- The glossy black face of a reception robot. Nothing looks or shines through it.
- Origin: the ears' axis on the head's middle plane, in mm.
- It closes an opening in a white head shell that is about 190 wide. Seen from the side, the opening's edge starts under the chin, about 110 ahead and 130 below. It passes 71 ahead at ear height, and ends on the crown about 48 behind and 96 above.
- All round the opening a ledge lies 2.7 under the shell's surface, 10 wide at the middle and 6 toward the ears.
- The face must continue the head's curve without a step, and come off without damage to the shell.
- People touch and wipe it daily. Indoor use.
- 150 a year.

This is a thin, doubly curved panel with one polished face and no detail behind it. It is formed from black polycarbonate sheet, which stands daily knocks and needs no paint. Left bare, though, it scratches easily, and daily wiping would soon dull the gloss. It therefore gets a clear hard coat after forming and milling, about 0.01 thick, which doesn't affect the fit.

The formed wall is 2.5 mm, which leaves 0.2 of the ledge's 2.7 for tape. The outside is then flush, and the visor can be peeled off.

It reaches back over the crown, where the head already falls away behind its highest point. Pulled level off its tool, it would hook there. It is therefore formed to leave the tool, and to go on the head, along a line 24° above the level.

The outer face simply carries on the head's own surface across the opening. The edge follows the opening and falls back and down by 0.7° toward the ears, to match the shell's moulded edge. It is milled after forming, as a formed rim would not hold so fine a joint.

The visor's outline is set in from the opening's own line by 0.3 all round. On that line the joint would have no gap at all: milling tolerance and the paint on the shell's edge would then hold the visor off its ledge and leave a step.

CAD program (CadQuery, mm):

```python
"""Visor. The rows and the edge are given in the robot's frame: y runs to the rear, z up from the floor, and the ears' axis lies at y -8, z 1442.
The finished piece has its origin on that axis, and its z points along the line on which it comes off: forward, and 24 degrees above the level."""

import math
import cadquery as cq

LEFT, RIGHT = 1, -1
THIN_WALL = 2.5  # without the clear hard coat, which is not drawn
NECK_ROWS = [(41, -62, 1262, 25, 1262), (40, -61, 1275, 24, 1304), (45, -62, 1287, 42, 1348), (54, -65, 1299, 72, 1387)]
HEAD_ROWS = [NECK_ROWS[-1], (69, -105, 1303, 82, 1399), (79, -126, 1322, 89, 1411), (89, -138, 1370, 95, 1429),
             (95, -139, 1428, 97, 1450), (89, -122, 1482, 90, 1494), (64, -84, 1526, 61, 1530), (30, -42, 1545, 22, 1545), (6, -17, 1549, -5, 1549)]
HEAD_FULL = 2.25
VISOR_EDGE = [(-150, 1290), (-114, 1314), (-97, 1324), (-83, 1337), (-78, 1356), (-79, 1385), (-81, 1420), (-79, 1450), (-68, 1478), (-49, 1500), (-23, 1515), (12, 1526), (40, 1538), (80, 1562)]  # y, z
VISOR_DRAFT = math.tan(math.radians(0.7))  # its edge falls back and down toward the ears, so the head's halves leave their moulds
VISOR_RISE = 24  # it goes on, and leaves its tool, this far above the level
VISOR_GAP = 0.3  # all round, for milling tolerance and the paint on the shell's edge
EAR_Y = -8
EAR_Z = 1442
VISOR = cq.Plane((0, EAR_Y, EAR_Z), (1, 0, 0), (0, -math.cos(math.radians(VISOR_RISE)), math.sin(math.radians(VISOR_RISE))))


def steps(first, last, count):
    return [first + (last - first) * k / (count - 1) for k in range(count)]


def through(rows, s):
    """The values at s on smooth curves that pass through rows (s, values ...) and never overshoot them."""
    k = min(max(sum(r[0] <= s for r in rows) - 1, 0), len(rows) - 2)
    rate = lambda i: [(v - u) / (rows[i + 1][0] - rows[i][0]) for u, v in zip(rows[i][1:], rows[i + 1][1:])]
    slope = lambda i: [2 * p * q / (p + q) if p * q > 0 else 0 for p, q in zip(rate(max(i - 1, 0)), rate(min(i, len(rows) - 2)))]
    h = rows[k + 1][0] - rows[k][0]
    t = (s - rows[k][0]) / h
    if not 0 <= t <= 1:
        return [a + t * h * p for a, p in zip(rows[k][1:], rate(k))]
    return [(1 + 2 * t) * (1 - t) ** 2 * a + t * (1 - t) ** 2 * h * p + t * t * (3 - 2 * t) * b + t * t * (t - 1) * h * q for a, b, p, q in zip(rows[k][1:], rows[k + 1][1:], slope(k), slope(k + 1))]


def oval(a, b, full, turn):
    """The point at that turn on an oval of half width a and half depth b."""
    c, s = math.cos(math.radians(turn)), math.sin(math.radians(turn))
    k = (abs(c) ** full + abs(s) ** full) ** (1 / full)
    return a * c / k, b * s / k


def sunk(surface, row, turn, depth):
    """The point that lies depth under a surface, whose rows rise and whose turns run anticlockwise."""
    if not depth:
        return surface(row, turn)
    normal = (surface(row, turn + 0.5) - surface(row, turn - 0.5)).cross(surface(row + 0.2, turn) - surface(row - 0.2, turn))
    return surface(row, turn) - normal.normalized() * depth


def ring(points, level=False):
    """A section through points: a closed curve, as they end where they began."""
    if level:
        z = sum(p.z for p in points) / len(points)
        points = [cq.Vector(p.x, p.y, z) for p in points]
    return cq.Wire.assembleEdges([cq.Edge.makeSpline(points[:-1], periodic=True, parameters=list(range(len(points))))])


def mitre(first, second, depth):
    """The step from an edge to the point that lies depth under both its faces, whose inward normals are given."""
    return (first + second) * (depth / (1 + first.dot(second)))


def run_of(rows):
    runs = [0]
    for p, q in zip(rows, rows[1:]):
        runs.append(runs[-1] + max(math.dist(p[1:3], q[1:3]), math.dist(p[3:], q[3:])))
    return runs


def on_rows(rows, run, turn):
    a, y0, z0, y1, z1 = through([(s, *row) for s, row in zip(run_of(rows), rows)], run)
    x, f = oval(a, 0.5, HEAD_FULL, turn)
    return cq.Vector(x, y0 + (y1 - y0) * (f + 0.5), z0 + (z1 - z0) * (f + 0.5))


def neck_point(run, turn):
    return on_rows(NECK_ROWS, run, turn)


def head_point(run, turn):
    return on_rows(HEAD_ROWS, run, turn)


NECK_RUN, HEAD_RUN = run_of(NECK_ROWS)[-1], run_of(HEAD_ROWS)[-1]


def jaw_point(turn, depth):
    """The point on the crease, or on the mitre of the two walls that far under it."""
    at = head_point(0, turn)
    below, above = sunk(neck_point, NECK_RUN, turn, 1) - at, sunk(head_point, 0, turn, 1) - at
    return at + mitre(below, above, depth)


def loft_sides(rings):
    """The faces of a loft through rings, without its flat ends."""
    return [face for face in cq.Solid.makeLoft(rings).Faces() if face.geomType() != "PLANE"]


def head_skin(depth=0, start=180):
    turns = steps(start, start + 360, 33)
    row = lambda surface, run, level: ring([sunk(surface, run, turn, depth) for turn in turns], level)
    jaw = ring([jaw_point(turn, depth) for turn in turns])
    neck = [row(neck_point, run, run == 0) for run in steps(0, NECK_RUN, 10)[:-1]]
    head = [row(head_point, run, run > HEAD_RUN - 1) for run in steps(0, HEAD_RUN, 37)[1:]]
    faces = [cq.Face.makeFromWires(neck[0]), *loft_sides([*neck, jaw]), *loft_sides([jaw, *head]), cq.Face.makeFromWires(head[-1])]
    return cq.Solid.makeSolid(cq.Shell.makeShell(faces)).fix()


def face_opening(inset, draft=VISOR_DRAFT):
    """All that lies before the edge of the shell's opening, or that far within it."""
    edge = cq.Edge.makeSpline([cq.Vector(y, z, 0) for y, z in VISOR_EDGE])
    points = [edge.positionAt(f) + cq.Vector(0, 0, inset).cross(edge.tangentAt(f)) for f in steps(0, 1, 40)]
    section = (
        cq.Workplane("YZ")
        .spline(points)
        .lineTo(150, 1590)
        .lineTo(0, 1750)
        .lineTo(-300, 1600)
        .lineTo(-260, 1250)
        .close()
    )
    face = cq.Face.makeFromWires(section.val())
    left, right = [cq.Solid.extrudeLinear(face, cq.Vector(side, draft, -draft) * 150) for side in (LEFT, RIGHT)]
    return cq.Workplane(obj=left).union(cq.Workplane(obj=right))


visor = (
    cq.Workplane(obj=head_skin(0, 135))
    .intersect(face_opening(VISOR_GAP))
    .cut(cq.Workplane(obj=head_skin(THIN_WALL, 135)))
)

result = cq.Workplane(obj=visor.val().moved(cq.Location(VISOR).inverse))
```
